Printed nylon links in a camera stabiliser cannot grip a steel motor shaft reliably, so each needs a separate core, 800 a year. The core is sunk into a 19 mm round boss, 8 mm deep, and must leave at least 1.5 mm of nylon around it. The shaft is 4 mm in diameter, with a notch 4 mm long and 0.5 mm deep in one side, centred on the core's length. The core passes on 0.08 N m in both directions without play. It must let the link be shifted about 0.8 mm each way along the shaft to trim the balance, then locked from the side of the boss.

A round core would rely on glue alone against 0.08 N m in both directions. A hexagon still carries the torque if the bond lets go, and it comes ready-made as bar, so each piece is sawn, reamed and tapped.

- **Size:** 13 mm across flats is 15 mm over the corners. In the 19 mm boss that leaves about 2 mm of nylon, less the glue gap. The length is the boss's full 8 mm.
- **Bore:** reamed to 4 mm so the shaft fits closely, with a 0.3 mm chamfer at the end where it enters.
- **Lock:** one M3 thread runs in from the middle of a flat, with 4.5 mm of thread. Its set screw, an M3 x 5 with a dog point (ISO 4028), stands in the shaft's notch. The link can slide for trimming but cannot come off, even with the screw slightly loose. The point is 2 mm wide, so in the 4 mm notch it allows (4 - 2) / 2 = 1 mm each way, which covers the 0.8 mm. A flat-point screw is 3 mm wide at the notch's mouth and would allow only 0.5 mm. Trimming should stop at 0.8 mm, because the link starts 1 mm from the motor's mount and must not rub on it.
- **Surface:** 6061-T6, tumbled and left bare, because epoxy holds well on it.

The model, in OpenSCAD:

```openscad
// Link hub. The origin is its middle; the shaft runs along Z and enters from +Z, and the set screw comes from +Y.

$fn = 96;

EDGE = 0.3;  // chamfer where the shaft enters the bore
SHAFT_D = 4;
LINK_HUB_L = 8;
LINK_HUB_AF = 13;
eps = 0.01;

module hub() {
    difference() {
        cylinder(h = LINK_HUB_L, r = LINK_HUB_AF / 2 / cos(30), center = true, $fn = 6);

        cylinder(h = LINK_HUB_L + 2 * eps, d = SHAFT_D, center = true);

        translate([0, 0, LINK_HUB_L / 2 - EDGE - eps])
            cylinder(h = EDGE + 2 * eps, r1 = SHAFT_D / 2 - eps, r2 = SHAFT_D / 2 + EDGE + eps);

        // M3 thread for a dog-point set screw
        rotate([-90, 0, 0])
            cylinder(h = LINK_HUB_AF, r = 1.5);
    }
}

hub();
```
